A 15 kg gearmotor drives an axle by chain and has to slide to tension it. Design the plate between the gearbox and the steel rail that carries it.

Datum: the gearbox axis at the rail's inboard face; x toward the axle, y up.

- Gearbox, inboard of the plate: 80 mm spigot, four M10 on a 100 mm circle at 45 degrees
- Rail: a 104 x 110 mm opening centred at x = -3, y = 0, and M12 threads at (72, -45), (72, 30), (30, 75) and (-40, 75)
- Jack screw M8: parallel to x at y = 75, 24 mm inboard of the rail; its tip pushes your part away from the axle, between x = 117 and 105

The chain pulls up to 5.3 kN toward the axle, 32 mm outboard of the rail's inboard face. Travel needed: 3 mm toward the axle, 9 mm away. The space is dry. Two per machine, 400 a year.

The plate does three things: it centres the gearbox, slides, and takes the jack screw's push. One 6 mm S235 blank with a single bend does them all.

An 80.4 mm hole fits the spigot, with four 11 mm holes round it. The M12 bolts pass through slots 13.5 mm wide whose centres run 12 mm, from 3 mm on one side of the nominal place to 9 mm on the other, which gives the travel. The bolts lie above the gearbox and toward the axle, where its weight and the chain try to lift the plate off the rail. By friction I estimate that they hold about 22 kN against 5.3 kN.

At 158 x 152 mm the plate still covers the rail's opening at both ends of its travel. The jack screw runs inboard of the rail, so a 30 mm wide ear is bent back into its path, with its face at x = 114. Zinc plating keeps thick paint off the plate's sliding face. The rail is painted, so its face under the plate must be masked and left in primer, or the paint creeps and the bolts lose preload.

The model, in build123d:

```python
"""Motor plate. Its bolts lie above the gearbox and toward the axle, where weight and chain lift it off the rail. The jack screw pushes on its ear.

z points outboard from the gearbox's face at z = 0; the rail's inboard face, the brief's datum, lies at z = 6."""

from build123d import *

CLEARANCE = {3: 3.4, 4: 4.5, 5: 5.5, 6: 6.6, 8: 9, 10: 11, 12: 13.5}
GEARBOX_SPIGOT = 80
GEARBOX_CIRCLE = 100
MOTOR_PLATE, MOTOR_PLATE_T = ((-60, -62), (98, 90)), 6  # opposite corners, from the gearbox's axis toward the driven axle and up
MOTOR_BOLTS, MOTOR_TRAVEL = [(72, -45), (72, 30), (30, 75), (-40, 75)], (-3, 9)  # the travel, away from the axle, takes up 2% of wear
EAR_X, EAR_W, EAR_H, EAR_BEND = 114, 30, 36, 8


def bent_section(points, thickness, radius):
    """The section of bent sheet: one face runs through the points, the metal lies to their left, and each bend has the inside radius."""
    line = [Vector(p) for p in points]
    ways = [(b - a).normalized() for a, b in zip(line, line[1:])]
    left = [Vector(-w.Y, w.X) for w in ways]
    other = [p + (a + b) * thickness / (1 + a.dot(b)) for p, a, b in zip(line, left[:1] + left, left + left[-1:])]
    with BuildSketch() as section:
        with BuildLine():
            Polyline(*line, *other[::-1], close=True)
        make_face()
        for here, there, before, after in zip(line[1:], other[1:], ways, ways[1:]):
            outside, inside = (here, there) if before.cross(after).Z > 0 else (there, here)
            fillet(section.vertices().sort_by_distance(outside)[0], radius + thickness)
            fillet(section.vertices().sort_by_distance(inside)[0], radius)
    return section.sketch


(near, foot), (far, top) = MOTOR_PLATE
with BuildPart() as plate:
    with BuildSketch() as outline:
        Polygon((near, foot), (far, foot), (far, top), (near, top), align=None)
        fillet(outline.vertices().sort_by_distance((far, top))[1:], 8)
        Circle(GEARBOX_SPIGOT / 2 + 0.2, mode=Mode.SUBTRACT)
        with PolarLocations(GEARBOX_CIRCLE / 2, 4, start_angle=45):
            Circle(CLEARANCE[10] / 2, mode=Mode.SUBTRACT)
        with Locations(*[(x + sum(MOTOR_TRAVEL) / 2, y) for x, y in MOTOR_BOLTS]):  # slots that tension the drive chain
            SlotCenterToCenter(MOTOR_TRAVEL[1] - MOTOR_TRAVEL[0], CLEARANCE[12], mode=Mode.SUBTRACT)
    extrude(amount=MOTOR_PLATE_T)
    with BuildSketch(Plane.XZ.offset(-top)):
        add(bent_section([(EAR_X, MOTOR_PLATE_T - EAR_H), (EAR_X, MOTOR_PLATE_T), (far, MOTOR_PLATE_T)], MOTOR_PLATE_T, EAR_BEND))
    extrude(amount=EAR_W)

result = plate.part
```
